The fixed half of a robot's wrist: it bolts to the forearm and carries the bending hand on one side. Origin: where the bend axis (y) crosses the forearm's axis (x forward).

- Forearm: face at x −122; M6 screws at (y, z) = (−102.5, ±43), (28, ±28), (−6, ±41); Ø5 dowels at (12, ±38); Ø50 way for hoses. Behind the face is a pocket 52 deep, y −107 to −42, z ±42.
- Hand bearing: 70 × 86 × 8, y −59 to −67; retainer with eight M3 on Ø94.
- Two pinion shafts along x, at (−83.3, −21) and (−86.7, 21): needle bearings 18 × 24 × 16 from x −52 to −68, pairs of 12 × 32 × 10 ending at −164.
- Two Ø86 ring gears, y −70 to −101, fitted from outside.
- Pinion thrust: up to 2.4 kN. Oil inside.
- 1,500 a year.

One piece has to hold hand bearing, gears and both pinions, since any joint between them would shift the mesh. Its cheek, forearm flange and bearing snout point in different directions. Investment casting forms them together and without draft; A356 keeps weight off the end of the arm.

The cheek is 43 mm thick and 102 high. The hand bearing's seat opens to one side of it and a Ø90 gear room to the other, closed by a cover on four M4 screws.

The snout reaches 42 mm back into the forearm's pocket. That puts the paired bearings, which take the thrust, far behind the needle bearings, so the shafts are held over a long base. A plate on three M5 screws clamps the pairs.

Four M6 screws pass through the flange from the front. The two beside the snout come from the forearm into threads here. An M8 hole at the bottom drains the oil.

CAD program (CadQuery, mm):

```python
"""Wrist base."""

import math
import cadquery as cq

FOREARM_LENGTH = 900
LEAD_IN = (0.4, 45)
SEAM_X = 778
SEAT_Y = -110
WRIST_REAR, WRIST_HALF, WRIST_IN, WRIST_OUT, WRIST_NOSE = SEAM_X - FOREARM_LENGTH, 51, -58, -101, 64
LID_X = -70
PASSAGE = 50
BOND_GAP = 0.02
NEEDLE_PRESS = 0.03
NEEDLE_LEAD_IN = (0.3, 59)  # the cone of a drill's point, which reaches down the deep bore
SHIM = 1
NIP = 0.02
PITCH = {3: 0.5, 4: 0.7, 5: 0.8, 6: 1}
CLEAR = {6: 6.6}
HYPOID_OFFSET, HYPOID_TIP = 21, 9
TOOTH_DEEP = 3
TOOTH_CLEAR = 0.3
WRIST_BEARING = (70, 86, 8)
PINION_BEARING = (12, 32, 10)
NEEDLE_BEARING = (18, 24, 16)
J5_BEARING_Y = -59
NEEDLE_SEAT = 52
NEEDLE_DEEP = 22
SNOUT = 164
PINION_SEAT = SNOUT - 2 * PINION_BEARING[2]
NOSE_SCREWS, NOSE_DOWELS = ([(y, -z), (y, z)] for y, z in ((-102.5, 43), (12, 38)))
FRONT_SCREWS = [(y, side * z) for y, z in ((28, 28), (-6, 41)) for side in (-1, 1)]
SNOUT_SCREWS = [(-98, 0), (-64, -33), (-64, 33)]
LID_SCREWS = [(x, z) for x in (-58, 42) for z in (-39, 39)]


def level(z, x=0, y=0, way=1):
    """A level workplane that looks up (or down, with y reversed)."""
    return cq.Workplane(cq.Plane((x, y, z), (1, 0, 0), (0, 0, way)))


def side(y, x=0, z=0, way=-1):
    """A workplane with x and z as its axes that looks to -y (or to +y, with z reversed)."""
    return cq.Workplane(cq.Plane((x, y, z), (1, 0, 0), (0, way, 0)))


def across(x, y=0, z=0, way=1):
    """A workplane with y and z as its axes that looks to +x (or to -x, with z reversed)."""
    return cq.Workplane(cq.Plane((x, y, z), (0, 1, 0), (way, 0, 0)))


def flipped(points):
    """The same places, seen from the other side of their plane."""
    return [(p[0], -p[1]) for p in points]


def drilled(body, plane, points, d, deep):
    return body.copyWorkplane(plane).pushPoints(points).hole(d, deep)


def seat(body, plane, points, d, deep, lead_in=LEAD_IN):
    """Bearing seats with a lead-in (depth, angle) at the mouth."""
    c, angle = lead_in
    mouth = d + 2 * c * math.tan(math.radians(angle))
    return body.copyWorkplane(plane).pushPoints(points).cskHole(d, mouth, 2 * angle, deep)


def tapped(body, plane, points, d, deep):
    """Blind threads, with the core drilled three pitches deeper."""
    core = d - PITCH[d]
    return body.copyWorkplane(plane).pushPoints(points).cboreHole(core, d, deep, deep + 3 * PITCH[d])


def wrist_base_skin():
    low = (False, False, True)
    wrist = (
        side(WRIST_IN)
        .polyline([
            (WRIST_REAR + 2, -WRIST_HALF), (50, -WRIST_HALF), (WRIST_NOSE, -18),
            (WRIST_NOSE, 18), (50, WRIST_HALF), (WRIST_REAR + 2, WRIST_HALF),
        ])
        .close()
        .extrude(WRIST_IN - WRIST_OUT)
        .edges("|Y").edges(">>X[-2]").fillet(8)
        .edges("|Y and >X").fillet(30)
    )
    lid_seat = (
        cq.Workplane("XY", origin=(WRIST_REAR, SEAT_Y, 0))
        .box(LID_X - WRIST_REAR - 1, -80 - SEAT_Y, 2 * WRIST_HALF, centered=low)
        .edges("|X and <Y").fillet(6)
    )
    flange = (
        cq.Workplane("XY", origin=(WRIST_REAR, -90, 0))
        .box(14, WRIST_HALF + 90, 2 * WRIST_HALF, centered=low)
        .edges("|X and >Y").fillet(50)
    )
    web = (
        cq.Workplane("XY")
        .polyline([(WRIST_REAR + 10, -30), (WRIST_REAR + 10, -60), (WRIST_REAR + 50, -60)])
        .close()
        .extrude(WRIST_HALF, both=True)
    )
    web_foot = (
        cq.Workplane("XY", origin=(WRIST_REAR + 40, WRIST_IN - 2, 0))
        .box(10, 4, 2 * WRIST_HALF, centered=low)
    )
    snout = (
        cq.Workplane("XY", origin=(-SNOUT, -106, 0))
        .box(SNOUT + WRIST_REAR, 49, 81, centered=low)
        .edges("|X and <Y").fillet(20)
        .edges("|X and >Y").fillet(7)
    )
    return wrist.union(lid_seat).union(flange).union(web).union(web_foot).union(snout)


J5_RING_Y, J6_RING_Y = -77, -93
PINION_LIFT = HYPOID_TIP - TOOTH_DEEP + TOOTH_CLEAR
WRIST_PINIONS = [(J5_RING_Y - PINION_LIFT, -HYPOID_OFFSET), (J6_RING_Y + PINION_LIFT, HYPOID_OFFSET)]
RETAINER_SCREWS = [
    (47 * math.cos(math.radians(22.5 + 45 * k)), 47 * math.sin(math.radians(22.5 + 45 * k))) for k in range(8)
]
NEEDLE_MOUTH = across(-NEEDLE_SEAT - NEEDLE_DEEP, way=-1)
CENTRE = [(0, 0)]

part = wrist_base_skin()

# J5 bearing seat, shoulder and retainer screws
part = seat(part, side(WRIST_IN, way=1), CENTRE, WRIST_BEARING[1] + BOND_GAP, WRIST_BEARING[2] + 1)
part = drilled(part, side(J5_BEARING_Y - WRIST_BEARING[2], way=1), CENTRE, 80, 4)
part = tapped(part, side(WRIST_IN, way=1), RETAINER_SCREWS, 3, 8)

# gear room and cover screws
part = drilled(part, side(WRIST_OUT), CENTRE, 90, 31)
part = tapped(part, side(WRIST_OUT), LID_SCREWS, 4, 8)

# pinion bearing seats, ways for the needle bearings and for the pinions
part = seat(part, across(-SNOUT, way=-1), flipped(WRIST_PINIONS), PINION_BEARING[1], SNOUT - PINION_SEAT + SHIM - NIP)
part = drilled(part, across(-PINION_SEAT, way=-1), flipped(WRIST_PINIONS), 26, PINION_SEAT - NEEDLE_SEAT - NEEDLE_DEEP)
part = drilled(part, NEEDLE_MOUTH, flipped(WRIST_PINIONS), 20, 46)

# bearing plate screws
part = tapped(part, across(-SNOUT, way=-1), SNOUT_SCREWS, 5, 14)

# hose passage, forearm screws, dowels and screw seats
part = drilled(part, across(WRIST_REAR, way=-1), CENTRE, PASSAGE, 15)
part = tapped(part, across(WRIST_REAR, way=-1), NOSE_SCREWS, 6, 15)
part = drilled(part, across(WRIST_REAR, way=-1), FRONT_SCREWS, CLEAR[6], 14)
part = drilled(part, across(WRIST_REAR, way=-1), NOSE_DOWELS, 5, 9)
part = drilled(part, across(WRIST_REAR + 14), FRONT_SCREWS, 14, 4)

# needle bearing seats
part = seat(part, NEEDLE_MOUTH, flipped(WRIST_PINIONS), NEEDLE_BEARING[1] - NEEDLE_PRESS, NEEDLE_DEEP, NEEDLE_LEAD_IN)

# oil drain
WRIST_DRAIN = level(-WRIST_HALF, 20, (J5_RING_Y + J6_RING_Y) / 2, -1)  # with the forearm rolled half a turn, it vents the oil room while that is filled
part = drilled(part, WRIST_DRAIN, CENTRE, 8, 14)

result = part
```
